Users set a clamp's force with this part, by finger and thumb, often with oily hands.

It runs in a boss 4 mm long, threaded M4 × 0.5. Datum: the boss face on the user's side. At the lightest setting the tip must stand 8.3 mm beyond that face, on the far side. Five turns outward give the strongest setting, and the thread must still fill the boss there. The tip bears on a hardened cam with less than 50 N.

A coil spring, 6 mm outside, 0.5 mm wire, 9.5 mm free and 3 mm solid, sits on the shank between boss and finger grip. It must stay compressed over all five turns, so that vibration cannot shift the setting. A link runs alongside, its surface 5.7 mm from the screw's axis.

Each clamp has one; plan for 100,000 a year.

The shank is 12.6 mm long. At the lightest setting that leaves 4.3 mm for the spring, clear of its 3 mm solid length. After five turns the gap is 6.8 mm, still well under the free 9.5 mm, so the thread stays loaded. The tip has then drawn back 2.5 mm and still stands 1.8 mm out of the boss.

The head is 7.6 mm across and 2.7 high. It covers the 6 mm spring and passes the link with 1.9 mm to spare. A crossed knurl of 20 teeth, 0.25 mm deep, gives oily fingers a hold.

Load hardly matters here, but quantity does. The screw is cold headed from 23MnB4, knurled and thread-rolled, then hardened and nickel plated. The last 1 mm under the head stays unthreaded as run-out for the rolling dies. A 0.5 mm chamfer leads the tip into the boss.

CAD program (CadQuery, mm):

```python
"""Force screw. From its tip up Z."""

from math import cos, radians, sin
import cadquery as cq

SCREW_D = 4
SCREW_L = 12.6
KNOB_D = 7.6
KNOB_H = 2.7
KNURL_TEETH, KNURL_DEPTH = 20, 0.25


def turned(point, angle, origin=(0, 0)):
    """A point (x, z, ...) of a frame that stands at origin, raised by angle."""
    x, z, *rest = point
    c, s = cos(radians(angle)), sin(radians(angle))
    return (origin[0] + c * x - s * z, origin[1] + s * x + c * z, *rest)


teeth = [turned((KNOB_D / 2 - k % 2 * KNURL_DEPTH, 0), 180 * k / KNURL_TEETH) for k in range(2 * KNURL_TEETH)]

# a crossed knurl
right, left = (
    cq.Workplane("XY", origin=(0, 0, SCREW_L))
    .polyline([turned(point, -twist / 2) for point in teeth])
    .close()
    .twistExtrude(KNOB_H, twist)
    for twist in (40, -40)
)
knob = right.intersect(left)

screw = (
    cq.Workplane("XY")
    .circle(SCREW_D / 2)
    .extrude(SCREW_L)
    .faces("<Z")
    .edges()
    .chamfer(0.5)
    .union(knob)
)

result = screw
```
